Inner frame of a desktop drawing robot. Millimetres from the floor midway between its wheels; y backward.

- Lies on a pan at z 7.8; screw at (58,7.3). The pan rises to z 17 under the pen sleeve; its screw wells, 7.4 mm across, reach z 9.4 under the shells' four rests.
- Drive feet, y 0: 2 mm dowels at x ±16.5, ±30.3; M2 screws at ±20.5, ±26.5. Wheels need x ±32 to ±48.5 clear.
- Shells rest at z 23.3 on (-55,6), (26,8.7), (-59,42), (65,32); 50 N on any.
- Castor sleeve 8 mm at (20,44.5), z 24.9 to 29.3; castor needs a round 29 mm across to swivel.
- Pen sleeve 13.92 mm slides 17 to 28 up an axis from (58,-25,0), leaning 2.5° to +x. Lever pin, 2 mm: 17.4 behind, 21.2 up. Spring seat: 12.2 behind, z 27.6.
- Servo 22.8 × 12.2: shaft x 59, z 21.4; ears y 12.3.
- Cell 18.6 × 68: from x -24.5, y 20.7, z 18.1.
- Board z 13.5: (-65.5,3.5), (-55.5,32.5), (-33,51.5), (-5.5,38).
- Steel screen, 1 mm, at x 0.
- 1,500 yearly.

So many seats must keep their places to each other that one moulding carries them all. Glass-filled nylon is stiff enough for a 1.6 mm plate with 1.2 mm ribs, which lead the posts' load round the wheel notches.

Each shell post is 4.6 mm across at its top, round a 2.5 mm screw hole. Even 50 N on one post gives only 50 / 11.7 mm² = 4.3 MPa.

Moulded holes taper and wander, so the ones that matter are finished afterwards: 14 mm for the pen sleeve, 8 mm for the castor, 2.03 mm for the dowels, and 1.95 mm through both lift walls in one pass to grip the lever's pin.

The castor turns under a dome, which carries its sleeve. The cell lies in three cradles between end stops, under four snap hooks. A window beside each hook lets the mould form its barb without a slide. The servo screws to two posts, and the steel screen stands in a slotted seat.

The part in build123d (millimetres):

```python
"""Chassis."""

import math
from build123d import *

DRAFT, SHUT_OFF = 0.7, 3.5  # degrees, on ribs, bosses and walls that run along a mould's pull, and where its halves slide shut on each other
SOLE = 6  # belly clearance
PEN_TIP = (58, -25, 0)
PEN_RAKE = 2.5
PEN = Plane(Pos(*PEN_TIP) * Rot(0, PEN_RAKE, 0))
PILOT = 1.9
CLEAR = 2.5
BOSS_D = 4.4
SMALL_PILOT = 1.5
SMALL_BOSS_D = 3.8
RIB_T = 1.2
DOWEL_FREE = 2.03
FRONT_POSTS, BACK_POSTS = ((-55, 6), (26, 8.7)), ((-59, 42), (65, 32))  # belly screws, through the chassis's posts into a rib of each shell
POST_Z = 23.3
POST_D = 4.6
PAN_WELL_D = 7.4
SOCKET_ROOM = 0.8
SCREEN_T, SCREEN = 1, ((1.8, 8.6), (6.5, 14), (6.5, 21), (4.5, 22.6))  # steel screen between the two encoders' magnets: half its outline
FOOT_SCREWS = (20.5, 26.5)
FOOT_DOWELS = (16.5, 30.3)
FOOT_CLEAR = 2.4
CASTOR = (20, 44.5)
PIN_TIGHT = 1.95
FORK_Z = (20.8, 23.7, 24.1)
CASTOR_WELL_D, CASTOR_SLEEVE_D, CASTOR_FLANGE = 29, 8, (11, 0.8)
CASTOR_TOP = FORK_Z[2] + 5.2
GUIDE_BORE = 14
TOWER = Plane(Pos(PEN.offset(22).origin.X, PEN_TIP[1], 0))  # the chassis's frame round sleeve, lever and cam stands upright
TOWER_W, TOWER_ROOM, TOWER_Y, NOSE_SLOT = 18, 15.2, (8.6, 26.2, 27.4, 29), 4  # where its room begins, its two walls drop, its room and it itself end
BRIDGE_Y, BRIDGE_Z, GUIDE_TOP = (9.6, 14.8), (27.6, 29), 26.3  # the bridge seats the spring
KEEL, KEEL_RISE = ((-10, 18.2), (2, 17.8), (8, 16), (16, 13), (24, 9.6), (29.5, 6)), 0.16  # the frame's underside follows the pan, which rises toward the front and, by KEEL_RISE, toward +x
PIVOT = (17.4, 21.2)
LEVER_TAIL = (25.2, 15.9, 0.8)
SPRING_AT = (12.2, 21.4)
SPRING_SPIGOT = (3, 1.2)
CAM_D = 11.2
CAM_THROW = 1.6
CAM_GAP = 0.7
SERVO_CASE, SERVO_EARS, SERVO_HOLES = (22.8, 12.2, 6.8, 15.9, 6.1), (32.3, 2.5), (8.6, -19.2)  # 9 g servo: length, width, above and below its ears, end to axis
SERVO_AT, SERVO_BED = (37.3, LEVER_TAIL[1] + LEVER_TAIL[2] + CAM_GAP + CAM_D / 2 - CAM_THROW), 50  # y of its ears and z of its axis; where its bed ends
SERVO = Plane(TOWER.from_local_coords((0, *SERVO_AT)), x_dir=(-1, 0, 0), z_dir=(0, -1, 0))
SOLE_T, PLATE_T = 1.8, 1.6
FLOOR = SOLE + SOLE_T  # the chassis lies on the pan's floor
PLATE_TOP = FLOOR + PLATE_T
PLATE = [(-68, 1), (-52, -1), (-32, -3.4), (48.5, -3.4), (48.5, 3.4), (68.6, 3.4), (68.6, 30), (70.5, 33), (67, 38), (60, 38), (55.5, 31.5), (37.5, 46.5), (35, 53), (24, 56), (-4, 56), (-36, 54), (-63, 48)]
WHEEL_NOTCH = (32, 48.5), (-5, 11)  # x from the middle, and y
PLATE_WINDOWS = ((-42, -20), (34, 47)), ((-14, -1), (44, 52)), ((-50, -30), (16, 25))
RIB_TOP, SOCKET_TOP, SOCKET_D = 11.6, 11, PAN_WELL_D + SOCKET_ROOM + 2.2
RIBS = ((-31, 23), 4.4), ((-59, -20), 12.4), ((28, 50.5), 12.4), ((-59, -20), 29), ((49.5, 62), 28.5), (-59, (8, 38.5)), (49.5, (12, 29))  # carry the posts' load round the wheels
CELL_D, CELL_L, CELL_AT, CELL_PLAY = 18.6, 68, (-24.5, 20.7), 0.6  # 18650 cell with its protection circuit
CELL_Z, CRADLES = FLOOR + 1 + CELL_D / 2, (-21, 8, 32)
CELL_HOOKS, HOOK = ((-13, -1), (15, -1), (1.5, 1), (39, 1)), (4, 1.2, 0.55, 3.3)  # x and side; width, thickness, barb, and its height over the cell's axis
FLOOR_SCREW = 58, 7.3  # draws the pen lift's foot onto the pan
BOARD_Z = 13.5
MAIN_HOLES = (-65.5, 3.5), (-55.5, 32.5), (-33, 51.5), (-5.5, 38)


def sewn(faces):
    return Solid(Shell(faces))


UP = Align.CENTER, Align.CENTER, Align.MIN
CUT = Mode.SUBTRACT
SLOPE, SHUT_SLOPE = (math.tan(math.radians(angle)) for angle in (DRAFT, SHUT_OFF))
Y = Vector(0, 1, 0)
Z = Vector(0, 0, 1)


def peg(d, start, end, on=Plane.XY, at=((0, 0),), mode=Mode.ADD):
    """Cylinders along a plane's normal, from start to end."""
    with Locations(*[on.location * Pos(x, y, start) for x, y in at]):
        Cylinder(d / 2, end - start, align=UP, mode=mode)


def block(x, y, z, on=Plane.XY, mode=Mode.ADD):
    """A box between two values of x, y and z."""
    with Locations(on.location * Pos(sum(x) / 2, sum(y) / 2, sum(z) / 2)):
        Box(abs(x[1] - x[0]), abs(y[1] - y[0]), abs(z[1] - z[0]), mode=mode)


def both(width):
    return -width / 2, width / 2


def mirrored(half):
    """A whole outline from its right half."""
    return [(side * u, v) for side in (1, -1) for u, v in half[::side]]


def polygon(points, on=Plane.XY):
    return Face(Wire.make_polygon([on.from_local_coords((u, v, 0)) for u, v in points]))


def turn(profile, on=Plane.XY, mode=Mode.ADD):
    """Revolves a profile of (radius, height) about a plane's normal; a third value rounds that corner."""
    corners = [(on.from_local_coords((r, 0, z)), rounding) for r, z, *rounding in profile]
    face = Face(Wire.make_polygon([at for at, _ in corners]))
    for at, rounding in corners:
        face = face.fillet_2d(*rounding, face.vertices().sort_by_distance(at)[:1]) if rounding else face
    revolve(face, Axis(on.origin, on.z_dir), mode=mode)


def cone(d, tip, root, on=Plane.XY, at=((0, 0),), mode=Mode.ADD):
    """Bosses or cored holes along a plane's normal: d across at the tip, and wider toward the root by the draft."""
    with Locations(*[on.location * Pos(x, y, tip) * Rot(180 * (root < tip), 0, 0) for x, y in at]):
        Cone(d / 2, d / 2 + abs(root - tip) * SLOPE, abs(root - tip), align=UP, mode=mode)


def prism(points, tip, root, on=Plane.XY, slope=SLOPE):
    """A rib or pocket along a plane's normal: its outline, anticlockwise, holds at the tip and grows toward the root by the draft."""
    points = [Vector(p) for p in points]
    outs = [(q - p).normalized().cross(Z) for p, q in zip(points, points[1:] + points[:1])]
    small = [on.from_local_coords(p + Z * tip) for p in points]
    large = [on.from_local_coords(p + Z * root + (m + n) * (abs(root - tip) * slope / (1 + m.dot(n)))) for p, m, n in zip(points, outs[-1:] + outs, outs)]
    return sewn([Face(Wire.make_polygon(ring)) for ring in (small, large, *zip(small, large, large[1:] + large[:1], small[1:] + small[:1]))])


def oblong(x, y):
    return [(x[0], y[0]), (x[1], y[0]), (x[1], y[1]), (x[0], y[1])]


def around(middle, width):
    return middle - width / 2, middle + width / 2


def drill(holes):
    """Holes that are drilled in a jig after moulding; each is its mouth, its way, diameter, depth and countersink."""
    for mouth, way, d, depth, sink in holes:
        lip = [(sink / 2 + 0.5, -0.5), (d / 2, (sink - d) / 2)] if sink else [(d / 2, -0.5)]
        turn([(0, -0.5), *lip, (d / 2, depth), (0, depth)], Plane(mouth, z_dir=way), CUT)


def side_view(frame, x):
    """The plane across a frame at x, with its y and z as the sketch's axes."""
    return Plane(frame.location * Plane.YZ.offset(x).location)


FOOT_HOLES, FOOT_PINS = ([(side * x, 0) for side in (-1, 1) for x in row] for row in (FOOT_SCREWS, FOOT_DOWELS))
SPRING_L = BRIDGE_Z[0] - SPRING_AT[1] - 0.05
SPRING_FOOT, SPRING_TOP = (PEN.from_local_coords((0, *SPRING_AT)) + PEN.z_dir * z for z in (0, SPRING_L))
CHASSIS_HOLES = [  # reamed: the sleeve's guide, the castor's seat, both walls in line for the lever's pin, and the drives' dowel holes
    (PEN.offset(GUIDE_TOP + 0.5).origin, -PEN.z_dir, GUIDE_BORE, 13, 0), (Vector(*CASTOR, CASTOR_TOP), -Z, CASTOR_SLEEVE_D, 6, 0),
    (PEN.from_local_coords((TOWER_W / 2 + 0.2, *PIVOT)), -PEN.x_dir, PIN_TIGHT, TOWER_W + 2, 0), *((Vector(*at, PLATE_TOP), -Z, DOWEL_FREE, PLATE_T + 1, 0) for at in FOOT_PINS),
]
SERVO_PILOTS = [(SERVO.from_local_coords((x, 0, SERVO_EARS[1])), SERVO.z_dir, SMALL_PILOT, 5, 0) for x in SERVO_HOLES]


def lift_frame():
    """The guide of the pen's sleeve, and the two walls that carry it, the spring's bridge and the lever."""
    half, (begin, drop, room_end, end), bed, top = TOWER_W / 2, TOWER_Y, SERVO_AT[1] - SERVO_CASE[1] / 2, BRIDGE_Z[1]
    outline = [(-10, top + 1), (-10, GUIDE_TOP), (BRIDGE_Y[0] - 0.3, GUIDE_TOP), (BRIDGE_Y[0], top), (BRIDGE_Y[1], top), (BRIDGE_Y[1] + 0.3, GUIDE_TOP), (drop - 4, GUIDE_TOP), (drop, bed), (end + 1, bed), (end + 1, top + 1)]
    with BuildPart(mode=Mode.PRIVATE) as frame:
        with BuildSketch(TOWER.offset(top)):
            with BuildLine():
                Polyline((half, 0), (half, end), (-half, end), (-half, 0))
                ThreePointArc((-half, 0), (0, -half), (half, 0))
            make_face()
        extrude(amount=FLOOR + 0.6 - top, taper=-DRAFT)
        extrude(polygon(outline, side_view(TOWER, 0)), amount=half + 1, both=True, mode=CUT)
        extrude(polygon([*KEEL, (end + 1, 0), (-10, 0)], side_view(TOWER, 0)), amount=half + 1, dir=(1, 0, KEEL_RISE), both=True, mode=CUT)
        room = prism(oblong(both(TOWER_ROOM - 0.2), (begin, room_end)), BRIDGE_Z[0], FLOOR - 1, TOWER)
        add(room.fillet(PLATE_T / 2, room.edges() - room.edges().filter_by(Plane.XY)), mode=CUT)
        add(prism(oblong(both(NOSE_SLOT), (0, begin + 0.3)), BRIDGE_Z[0], FLOOR, TOWER), mode=CUT)
        cone(GUIDE_BORE - 1, top, FLOOR, TOWER, mode=CUT)
        peg(SPRING_SPIGOT[0], BRIDGE_Z[0] - SPRING_SPIGOT[1], BRIDGE_Z[0], TOWER, [(SPRING_TOP.X - TOWER.origin.X, SPRING_AT[0])])
    return frame.part


def cell_hook(x, side):
    """A snap arm beside the cell, and the window through which the mould forms its barb."""
    (width, thick, barb, height), inner, on = HOOK, CELL_D / 2 + 0.05, Plane(Pos(x, CELL_AT[1], 0) * Rot(0, 0, 90 - 90 * side))
    catch = CELL_Z + height
    add(prism(oblong(both(width), (inner - barb - 0.3, inner + thick)), catch + 2, FLOOR, on, SHUT_SLOPE))
    profile = [(inner - 4, FLOOR), (inner + (catch - 1 - FLOOR) * SHUT_SLOPE, FLOOR), (inner, catch - 1), (inner - barb, catch), (inner - barb, catch + 0.4), (inner + 0.4, catch + 2), (inner - 4, catch + 2)]
    add(Solid.extrude(polygon(profile, side_view(on, -10)), on.x_dir * 20) & prism(oblong(both(width + 2.5), (inner - 2.6, inner + 2)), catch + 2, FLOOR, on, SHUT_SLOPE), mode=CUT)


drilled = True

posts, (cx, cy), well, roof = FRONT_POSTS + BACK_POSTS, CELL_AT, CASTOR_WELL_D / 2, FORK_Z[2] + CASTOR_FLANGE[1]
(length, width, _, _, end), (ears, axis) = SERVO_CASE, SERVO_AT
bed, seat, wall_x = axis - width / 2, ears - SERVO_EARS[1] - 0.07, (TOWER_W + TOWER_ROOM) / 4
with BuildPart() as chassis:
    with BuildSketch(Plane.XY.offset(FLOOR)):
        Polygon(*PLATE, align=None)
        for (x0, x1), (y0, y1) in PLATE_WINDOWS:
            with Locations(((x0 + x1) / 2, (y0 + y1) / 2)):
                RectangleRounded(x1 - x0, y1 - y0, 2, mode=CUT)
    extrude(amount=PLATE_T)
    for side in (1, -1):
        block([side * x for x in WHEEL_NOTCH[0]], WHEEL_NOTCH[1], (FLOOR, PLATE_TOP), mode=CUT)
    for rib in RIBS:
        block(*(run if isinstance(run, tuple) else around(run, RIB_T) for run in rib), (FLOOR, RIB_TOP))
    block(both(SCREEN_T + 3), (PLATE[2][1], SCREEN[1][0]), (FLOOR, RIB_TOP))  # seat of the encoders' screen
    extrude(polygon(mirrored(SCREEN), Plane.YZ), amount=SCREEN_T / 2 + 0.1, both=True, mode=CUT)
    peg(FOOT_CLEAR, FLOOR, PLATE_TOP, at=FOOT_HOLES, mode=CUT)
    # pen lift: its frame, and the servo's bed and posts
    add(lift_frame())
    add([prism(oblong(around(x, RIB_T), (TOWER_Y[3] - 0.3, y)), bed, FLOOR, TOWER) for x, y in ((-wall_x, seat - 1), (FLOOR_SCREW[0] - TOWER.origin.X, SERVO_BED), (wall_x - 0.5, SERVO_BED))])
    cone(BOSS_D - 0.2, bed, FLOOR, at=[FLOOR_SCREW])
    cone(PILOT - 0.1, bed - 1.5, FLOOR, at=[FLOOR_SCREW], mode=CUT)
    add(prism(oblong((-end - 4.3, -end - 0.3), (seat - 4.1, seat)), axis + 2.4, FLOOR, TOWER))
    arm = [(wall_x - 0.5, FLOOR + 0.8), (wall_x + 2, FLOOR + 1.6), (length - end + 4.7, bed + 1.4), (length - end + 4.5, axis + 2.4), (length - end + 0.4, axis + 2.4), (length - end + 0.25, bed), (wall_x - 0.5, bed)]
    add(prism(oblong((0, 30), (seat - 4.1, seat)), axis + 2.4, FLOOR, TOWER) & Solid.extrude(polygon(arm, Plane(TOWER.location * Plane.XZ.location)), Y * ears))
    # posts that carry the shells, each on a socket for the pan's screw well
    cone(SOCKET_D, SOCKET_TOP, FLOOR, at=posts)
    cone(POST_D, POST_Z, PLATE_TOP, at=posts)
    peg(PAN_WELL_D + SOCKET_ROOM, FLOOR, PLATE_TOP, at=posts, mode=CUT)
    cone(CLEAR, POST_Z, PLATE_TOP, at=posts, mode=CUT)
    castor, seat_r = Plane(Pos(*CASTOR, 0)), CASTOR_SLEEVE_D / 2 - 0.3  # castor dome
    turn([(0, FLOOR), (well + 1.4, FLOOR), (well + 1.3, 13.4, 4), (11.6, 22), (11.5, roof + 1.4, 2.2), (6.5, roof + 1.4, 0.8), (5.4, CASTOR_TOP), (0, CASTOR_TOP)], castor)
    turn([(0, FLOOR), (well + 0.08, FLOOR), (well, 13, 2.6), (10.3, 21.6), (10.2, roof, 0.9), (seat_r + 0.1, roof), (seat_r, CASTOR_TOP), (0, CASTOR_TOP)], castor, CUT)
    # the cell lies in cradles, between two stops and under four hooks
    add([prism(oblong(around(x, RIB_T), around(cy, 13)), CELL_Z - 5.5, FLOOR) for x in CRADLES])
    add([prism(oblong(around(x, RIB_T), around(cy, 10)), CELL_Z - 3, FLOOR) for x in around(cx + CELL_L / 2, CELL_L + 2 * CELL_PLAY + RIB_T)])
    peg(CELL_D, cx - CELL_PLAY / 2, cx + CELL_L + CELL_PLAY / 2, Plane.YZ, [(cy, CELL_Z)], CUT)
    for x, side in CELL_HOOKS:
        cell_hook(x, side)
    cone(SMALL_BOSS_D, BOARD_Z, FLOOR, at=MAIN_HOLES)  # posts of the main board
    cone(SMALL_PILOT - 0.1, FLOOR, BOARD_Z, at=MAIN_HOLES, mode=CUT)
    if drilled:
        drill(CHASSIS_HOLES + SERVO_PILOTS)

result = chassis.part
```
